Under the single rotor of a hovering ball, something must carry the drive pod in the cage and take the rotor's torque out of its wake. z = 0 is the equator.

- Rotor: radius 51.5, anticlockwise from above, always above z 8; 4.9 N mm hovering, 7 at full power, 0.5 N lift.
- Cage flanges clamp it at z ±0.55, from radius 59.4 outward. Screws of 1.4 mm pass at radius 56.3, 73° + 90°k, in 3.6 mm lugs; 0.9 mm pegs at radius 60.7, 31° + 90°k.
- Below, the cage leaves a sphere of radius 57.8.
- Pod frame: 21.3 mm across, with two ears 3.6 mm wide at 135° and 315°, undersides at z -7.8. Their 1.4 mm screws, at radius 13.3, reach z -11.9.
- Pod barrel: 22.3 mm across, top at z -16.
- Two struts also tie the pod's foot to the bottom of the cage, and share its load in a fall.
- The pod is 14 g mm heavy toward 202.5°.
- As light as possible; falls from 1 m.
- 200,000 a year.

Eight upright vanes do both jobs: they join the hub to the rim and straighten the wake. They lean 9° from the vertical and don't overlap in plan, so the mould opens straight. The air's push on each is small, 7 N mm / 8 / 37 mm = 0.024 N at full power, so for flight they can be as thin as I care to mould them: 0.7 mm, in PP. They flare to about 1.6 mm where they run into the rim. The plastic is fed from the axis, so that the seven thin vanes fill alike.

Each vane is deepest, about 27 mm, out where the blades work, and narrows to a root 8.7 mm deep at the hub.

The vane at 22.5° is 1.25 mm thick. Its extra 0.43 g at about 36 mm gives some 15 g mm against the pod's heavy side, without a separate weight.

The rim is a flat band, 1.1 mm thick, with an upright hoop 4.1 mm high inside it for stiffness, broken at the cage's lugs. The hub is a sleeve with two bosses for the pod's screws, and notches over them that key the frame.

CAD program (CadQuery, mm):

```python
"""Vane wheel."""

from math import cos, radians, sin, tan
import cadquery as cq

DRAFT = 0.7  # degrees, on hidden walls and posts
SLOPE = tan(radians(DRAFT))
LONG_SLOPE = tan(radians(0.6))  # on the sleeve's long bore
PLAY = 0.2  # on the diameter of moulded running and slip fits
BALL_PILOT = 1.1
BALL_CLEAR = 1.6
RIBS, RIB_START = 8, 22.5
BAND_T, BAND_OUT = 1.1, 62.2  # the vane wheel's rim, between the two flanges
HOOP_R, HOOP_Z = (56.9, 57.6), (-2.4, 1.7)  # the upright hoop inside it, which the vanes run into
LUG_R = 56.3
LUG_D = 3.6
LUG_ANGLE = 73
PEG_R, PEG_D, PEG_ANGLE = 60.7, 0.9, 31  # pegs that clock the three layers
VANE_LEAN, VANE_OFFSET = 9, 1.7
VANE_T = 0.7  # the thinnest wall that fills
VANE_FLARE_X, VANE_FLARE = 52.5, 0.1  # from here each side flares toward the hoop, by so much a millimetre
BALANCE_VANE, BALANCE_VANE_T = 0, 1.25  # the vane opposite the pod's heavy side is thicker, and balances it
VANE = [(11.0, -7.3), (23.0, -7.3), (30.0, 0.3), (57.2, 0.3), (57.2, -2.2), (55.3, -4.0), (53.5, -15.0), (49.0, -26.5), (26.5, -26.5), (23.5, -16.0), (11.0, -16.0)]
PIP_X, PIP_W, PIP_H = 20.0, 0.9, 0.8  # on the upper edge of each vane's root
VANE_ROUNDS = {(23.0, -7.3): 2, (30.0, 0.3): 4, (53.5, -15.0): 40, (49.0, -26.5): 3, (26.5, -26.5): 4, (23.5, -16.0): 2}
SLEEVE_TOP, SLEEVE_BOTTOM, SLEEVE_D = -7.0, -17.5, 24.0
SLEEVE_BORE = 21.5
EAR_R, EAR_W, EAR_ANGLE = 13.3, 3.6, 135
POD_D = 22.3
BARREL_TOP = -16.0
DECK_TOP = SLEEVE_TOP
DECK_T = 0.8
DECK_UNDER = DECK_TOP - DECK_T


def post(d, z0, z1, slope=SLOPE):
    """A drafted round post, d across at z0 and slimmer toward z1, above it."""
    return cq.Solid.makeCone(d / 2, d / 2 - (z1 - z0) * slope, z1 - z0, cq.Vector(0, 0, z0))


VANES = [(RIB_START + k * 360 / RIBS, BALANCE_VANE_T if k == BALANCE_VANE else VANE_T) for k in range(RIBS)]
VANE_PLANE = cq.Plane(
    origin=(0, VANE_OFFSET, 0),
    xDir=(1, 0, 0),
    normal=(0, -cos(radians(VANE_LEAN)), sin(radians(VANE_LEAN))),
)


def vane(t):
    """The vane of thickness t on +x."""
    (root, edge), end = VANE[0], HOOP_R[1]
    flank = [(root - 1, t / 2), (VANE_FLARE_X, t / 2), (end, t / 2 + VANE_FLARE * (end - VANE_FLARE_X))]
    outline = cq.Sketch().polygon(VANE[::-1] + VANE[-1:])
    for corner, radius in VANE_ROUNDS.items():
        outline = outline.reset().vertices(cq.selectors.NearestToPointSelector((*corner, 0))).fillet(radius)
    blade = (
        cq.Workplane(VANE_PLANE)
        .placeSketch(outline.reset())
        .extrude(2 * t, both=True)
        .moveTo(PIP_X, edge)
        .rect(PIP_W, 2 * PIP_H)
        .extrude(2 * t, both=True)
    )
    sides = (
        cq.Workplane(cq.Plane(origin=(0, VANE_OFFSET, 0), xDir=(1, 0, 0), normal=VANE_PLANE.yDir))
        .polyline([(x, -y) for x, y in flank] + flank[::-1])
        .close()
        .extrude(end, both=True)
    )
    return blade.intersect(sides)


hoop = (
    cq.Workplane("XY", origin=(0, 0, HOOP_Z[0]))
    .circle(HOOP_R[1])
    .circle(HOOP_R[0])
    .extrude(HOOP_Z[1] - HOOP_Z[0])
)
lug_room = (
    cq.Workplane("XY", origin=(0, 0, HOOP_Z[0] - 1))
    .polarArray(LUG_R, LUG_ANGLE, 360, 4)
    .rect(2 * LUG_D, LUG_D + 0.6)
    .extrude(HOOP_Z[1] - HOOP_Z[0] + 2)
)
hoop = hoop.cut(lug_room)  # room for the cage's lugs

band = (
    cq.Workplane("XY", origin=(0, 0, -BAND_T / 2))
    .circle(BAND_OUT)
    .circle(HOOP_R[0])
    .extrude(BAND_T)
    .polarArray(LUG_R, LUG_ANGLE, 360, 4)
    .circle(LUG_D / 2)
    .extrude(BAND_T)
    .polarArray((LUG_R + HOOP_R[1]) / 2, LUG_ANGLE, 360, 4)
    .rect(HOOP_R[1] - LUG_R, LUG_D)
    .extrude(BAND_T)
    .polarArray(LUG_R, LUG_ANGLE, 360, 4)
    .circle(BALL_CLEAR / 2)
    .cutBlind(BAND_T)
    .polarArray(PEG_R, PEG_ANGLE, 360, 4)
    .circle((PEG_D + PLAY) / 2)
    .cutBlind(BAND_T)
)

wheel = hoop.union(band).union(post(SLEEVE_D, SLEEVE_BOTTOM, SLEEVE_TOP))
for turn, t in VANES:
    wheel = wheel.union(vane(t).rotate((0, 0, 0), (0, 0, 1), turn))

# Two bosses, and notches over them that key the drive frame
boss = post(EAR_W + 0.3, SLEEVE_BOTTOM, DECK_UNDER)
bosses = cq.Workplane("XY").polarArray(EAR_R, EAR_ANGLE, 360, 2).eachpoint(lambda loc: boss.moved(loc))
notches = (
    cq.Workplane("XY", origin=(0, 0, DECK_UNDER))
    .polarArray(EAR_R, EAR_ANGLE, 360, 2)
    .rect(2 * EAR_W, EAR_W + 0.2)
    .extrude(-DECK_UNDER)
)
pilots = (
    cq.Workplane("XY", origin=(0, 0, DECK_TOP))
    .polarArray(EAR_R, EAR_ANGLE, 360, 2)
    .circle(BALL_PILOT / 2)
    .extrude(-5.8)
)
wheel = wheel.union(bosses).cut(notches).cut(pilots)

bore = post(SLEEVE_BORE + 2 * LONG_SLOPE * (SLEEVE_TOP - BARREL_TOP), BARREL_TOP, SLEEVE_TOP, slope=LONG_SLOPE)
pod_seat = (
    cq.Workplane("XY", origin=(0, 0, SLEEVE_BOTTOM))
    .circle((POD_D + PLAY) / 2)
    .extrude(BARREL_TOP - SLEEVE_BOTTOM)
)
result = wheel.cut(bore).cut(pod_seat)
```
